- Job: carry the pivot of a rocker that makes two centring rails close equally.
- Mounted on a vertical wall of 4 mm steel sheet, with the pivot axis square to it.
- The rocker is 8 mm thick and turns on a shoulder screw with an M8 thread 8 mm long. Its near face runs 46.4 mm from the wall, with 0.2 mm of play.
- Moving links pass between wall and rocker, never closer than 50 mm to the axis.
- An air cylinder 28 mm across lies along the wall, its centreline 34 mm above the pivot axis.
- Load: about 600 N across the axis, at the rocker's mid-thickness, reversing.
- Yearly number: 200.

The rocker has to stand off the wall so that the links can pass behind it, and the part is a plain post. I turn it from 36 mm round bar in S235, 46.2 mm long, which leaves the rocker its 0.2 mm. It is welded to the wall and painted, with the thread masked.

The load acts 50.4 mm from the wall: 600 × 50.4 = 30 N·m. On a 36 mm round that is under 7 MPa, so strength would allow a thinner post. The diameter is for the wall, because a wide foot spreads the moment over 4 mm sheet, and it still leaves at least 32 mm to the nearest link and 2 mm to the air cylinder above.

The free end is tapped M8 with 16 mm of full thread, twice what the screw uses, so the screw seats on its shoulder and never on the bottom of the hole.

The part in CadQuery (millimetres):

```python
"""Rocker boss."""

import cadquery as cq

PITCH = {4: 0.7, 5: 0.8, 6: 1, 8: 1.25, 10: 1.5, 12: 1.75}
PLATE = 8
PLAY = 0.2

GUIDE_H = 30


def tap(body, d, depth):
    """Tapped hole down the z axis from the top face."""
    core = round(d - PITCH[d], 1)
    body = body.faces(">Z").workplane(origin=(0, 0, 0)).hole(d, depth)
    return body.faces(">Z").workplane(origin=(0, 0, 0)).hole(core, depth + 3 * PITCH[d])


length = GUIDE_H + 2 * PLATE + PLAY
d = 36

boss = cq.Workplane("XY").circle(d / 2).extrude(length).edges("%CIRCLE").chamfer(0.5)

result = tap(boss, 8, min(16, length - 10))
```
